Wanted: the rear wall of a linen drawer, three to a sideboard and 9,000 a year.

- It stands between two drawer sides, 12 mm thick and 100 mm high, whose inner faces are 482.9 mm apart.
- Each side has clearance holes for 3.5 × 35 mm screws, 25 and 80 mm above the drawer's lower edge. The sides run on 16 mm behind that line.
- The drawer's bottom is a 3 mm sheet with its underside 8.25 mm above the lower edge. Its rear edge must be held, 4.5 mm deep.
- The drawer carries 30 N, and its contents slide against this wall when it is shut.
- It is seen from inside, in a dry room. The lacquer booth has no time to spare for it.

Foil-wrapped MDF strip, 12 mm thick, comes white on its faces and needs no lacquer. Cut to 482.9 mm, it sets the distance between the sides, and at 100 mm high it ends level with them.

The sheet sits in a groove 3.5 mm wide and 5 mm deep, 0.5 mm more than it needs each way. The groove can run from end to end in one straight cut because the sides close it off. Below it 8.25 mm of wood remains to carry the sheet's edge.

Each end has two pilots, 2.5 mm across and 27 mm deep. A 35 mm screw spends 12 mm in the side and 23 mm here, so it never reaches the bottom of its hole. The pilots lie in the middle of the thickness, with 4.75 mm of wood on either side against splitting.

CAD program (FreeCAD, mm):

```python
"""Drawer back."""

import FreeCAD as App
import Part
from FreeCAD import Vector

WIDTH = 1660
HANDS = (-1, 1)
BOARD = 15
BAY = (WIDTH - 4 * BOARD) / 3
PILOT_35 = 2.5
EDGE_PILOT_DEPTH = 27
WALL = 12
BOX_H = 100
BOX_GROOVE_Z = 10
SLIDE_ROOM = 13.2
BOX_W = BAY - 2 * SLIDE_ROOM - 2 * WALL
BOX_FIX_Z, BOX_GROOVE_W, GROOVE_D = (25, 80), 3.5, 5

back = Part.makeBox(BOX_W, WALL, BOX_H, Vector(-BOX_W / 2, -WALL / 2, 0))
back = back.cut(
    Part.makeBox(
        BOX_W,
        2 * GROOVE_D,
        BOX_GROOVE_W,
        Vector(-BOX_W / 2, -WALL / 2 - GROOVE_D, BOX_GROOVE_Z - BOX_GROOVE_W / 2),
    )
)

# Blind pilot holes into both ends
for hand in HANDS:
    for z in BOX_FIX_Z:
        back = back.cut(
            Part.makeCylinder(
                PILOT_35 / 2,
                EDGE_PILOT_DEPTH,
                Vector(hand * BOX_W / 2, 0, z),
                Vector(-hand, 0, 0),
            )
        )

result = back
Part.show(result)
```
